We need the tread for the two drive wheels of a 2.4 kg floor robot, 100,000 a year. It runs on wood, tile and short rugs, and has to pull the robot over door bars 8 mm high.

Measure from the wheel's axis and from the gear case's face, z = 0, with the wheel on the −z side.

- Rolling diameter 65: the axle's height and the distance count rely on it.
- The ABS rim is 57 across, from z = −16 to −1. A flange of 59.4 closes it from −17 to −16. Ten ribs along the rim, 1.6 wide, stand up to radius 29.4 and end at z = −4.
- Free room: out to radius 35, but only 33.9 when the arm hangs down and the wheel passes the front edge of its opening in the chassis; and no nearer the gear case than z = −0.5.
- Load 9 N; the drive can give 0.45 N m for short moments.

The tread must not creep on the rim, or the robot loses its way.

Grip and a constant rolling radius decide this part. I mould it in TPE straight onto the finished wheel. It then fills the space round the ten ribs and cannot turn on the rim: 0.45 N m at radius 29 is 15.5 N, shared by ten ribs. It also needs no glue and no stretching over the flange.

Sideways the shape holds it only at the flange. Toward the gear case, 1 mm away, the ribs end open and the rim narrows, so there the bond must hold the tread. I therefore choose an SEBS-based TPE modified for moulding onto ABS; one meant for PP would not bond, and could work its way off against the case. The rim must come to the mould clean and dry, with no release agent on it.

The tread is 15 wide and 4 thick over the rim. Two rows of 20 lugs catch the edge of a door bar. The grooves between them are 1.7 to 1.8 deep, which leaves about 1.3 of TPE over the ribs.

Lugs alone would make the wheel rumble and its radius vary. So the rows are staggered by half a pitch, and a plain rib about 2 wide runs between them at the full 65 diameter. The mould parts along that rib. The outer edges are bevelled by 0.6.

CAD program (CadQuery, mm):

```python
"""Tyre. Moulded onto the wheel: two rows of lugs, staggered either side of a running rib."""

import math
import cadquery as cq

DRAFT = 0.6
TYRE_D, TYRE_W, RIM_D, LUGS = 65, 16, 57, 20

back, front, r = -TYRE_W, -1, TYRE_D / 2
middle = (back + front) / 2
rim = RIM_D / 2

# SEBS-based TPE of a grade that bonds to ABS: toward the gear case only the bond holds it
tyre = (
    cq.Workplane("XZ")
    .polyline([
        (rim + 0.1, back), (r - 0.7, back), (r - 0.1, back + 0.6), (r, middle),
        (r - 0.1, front - 0.6), (r - 0.7, front), (rim - 0.1, front),
    ])
    .close()
    .revolve(360, (0, 0), (0, 1))
)

# key the tyre
keys = (
    cq.Workplane("XY", origin=(0, 0, back))
    .polarArray(rim + 0.15, 0, 360, 10)
    .rect(1.5, 1.6)
    .extrude(front - 3 - back, taper=DRAFT)
)
tyre = tyre.cut(keys)

# the gaps between the lugs are widest at the side faces of the tyre
depth = middle - 1 - back
gap = (
    cq.Workplane("XY", origin=(0, 0, back))
    .polyline([(r - 1.7, -1.7), (r + 0.5, -2.3), (r + 0.5, 2.3), (r - 1.7, 1.7)])
    .close()
    .offset2D(depth * math.tan(math.radians(1)), "intersection")
    .extrude(depth, taper=1)
)
for stagger, side in ((0, gap.mirror("XY", (0, 0, middle))), (0.5, gap)):
    for k in range(LUGS):
        tyre = tyre.cut(side.rotate((0, 0, 0), (0, 0, 1), 360 / LUGS * (k + stagger + 0.25)))

result = tyre
```
